- Job: carries a plastic pipe behind the blade of a hand cutter and guides the blade's rear face.
- Datum: blade bolt axis (0, 0); y toward the hook, x toward the jaw's mouth, z = 0 in the blade's middle plane, rear negative.
- Pipe: 21.3 to 60.3 mm outside; the largest is centred near (10.4, 42.4). It slides on the cradle and presses with up to 1.5 kN.
- Nest in the painted rear shell: back through (−23.6, 73.1), (−25.9, 21.4) and (6, 5), 1.5° draft, open through the shell, which is 15.5 to 16.5 mm thick there. Paint takes about 0.1 mm.
- Blade: 2.5 mm thick. Its shut edge runs (−6.8, 10.2), (−21.7, 32.6), (−21.7, 80.5) and must lie 1 mm or more below the pipe seat.
- Two 3.5 mm shell screws pass at (−30.7, 68) and (−31.5, 55), where the shell is recessed 3.5 mm. A matching front cradle meets this one at z = 0 there.
- Wet sites; 40,000 a year.

The pipe would scrape paint off its seat, so this is a bare piece: A380, die cast and tumbled bright.

The seat is a 30 mm radius that fits the largest pipe; smaller pipe lies in the same hollow. It stands about 2 mm above the blade's shut edge. The back is drawn 0.1 mm smaller than the nest, which the paint fills, and has the same 1.5° draft. The full depth therefore carries the 1.5 kN, not the screws.

The inner face stops 1.4 mm from the middle plane, which leaves the blade 0.15 mm on this side. A lug, 2.1 mm thick, only keeps the cradle in its nest. Round 8 mm spacers on it reach the middle plane, so the screws clamp lug against lug without closing the blade's gap. Their 4 mm holes are cored.

The model, in CadQuery:

```python
"""Rear cradle."""

from math import radians, tan
import cadquery as cq

DRAFT = 1.5
SEAT = [(6, 85, 0), (-23.6, 73.1, 10), (-25.9, 21.4, 9), (6, 5, 4), (9, 11.5, 0)]
LUGS = [(-30.7, 68), (-31.5, 55)]  # above the way by which the blade comes out
CLEAR_D = 4
GUIDE = 1.4
JAW = [(0.2, 12, 10), (-20.7, 29, 30), (-17.7, 69, 10), (8, 79.6, 2)]
CRADLE = [(*SEAT[0][:2], 1.2), *SEAT[1:-1], (*SEAT[-1][:2], 1.2), *JAW]
CRADLE_HALF, CRADLE_GAP, CRADLE_ROUND = 17, 0.1, 0.5  # the gap is filled by the powder coat
LUG = [(-20, 73.5), (-36.5, 73.5, 5), (-36.5, 49.5, 5), (-21, 49.5)]  # only keeps the cradle in its nest
LUG_TOP = 3.5
SPACER_D = 8


def outline(corners):
    """A closed wire from its corners, each with a radius or none."""
    wire = cq.Wire.makePolygon([cq.Vector(*c[:2]) for c in corners], close=True)
    for x, y, radius in [c for c in corners if len(c) == 3]:
        point = cq.Vector(x, y)
        corner = min(wire.Vertices(), key=lambda v: (v.Center() - point).Length)
        wire = wire.fillet2D(radius, [corner])
    return wire


def rise(wire, z0, z1, taper=0):
    """Extrudes an outline from z0 up to z1, with draft."""
    wire = wire.moved(cq.Location(cq.Vector(0, 0, z0)))
    return cq.Workplane("XY").add(wire).toPending().extrude(z1 - z0, taper=taper)


def pegs(places, d, z0, z1, taper):
    """Round bosses or holes, d across at z0, that narrow toward z1."""
    r0, r1 = d / 2, d / 2 - abs(z1 - z0) * tan(radians(taper))
    cone = cq.Solid.makeCone(r0, r1, abs(z1 - z0), cq.Vector(0, 0, 0), cq.Vector(0, 0, z1 - z0))
    return cq.Workplane("XY", origin=(0, 0, z0)).pushPoints(places).eachpoint(lambda loc: cone.moved(loc))


def make_front_cradle():
    rim = outline(CRADLE).offset2D(-CRADLE_GAP)[0]
    below = cq.Workplane("XY").box(200, 200, GUIDE, centered=(True, True, False))
    return (
        rise(rim, 0, CRADLE_HALF, DRAFT)
        .faces(">Z")
        .edges()
        .fillet(CRADLE_ROUND)
        .cut(below)
        .union(rise(outline(LUG), GUIDE, LUG_TOP, DRAFT))
        .union(pegs(LUGS, SPACER_D, GUIDE, 0, DRAFT))
        .cut(pegs(LUGS, CLEAR_D, 0, LUG_TOP, DRAFT))
    )


result = make_front_cradle().mirror("XY")
```
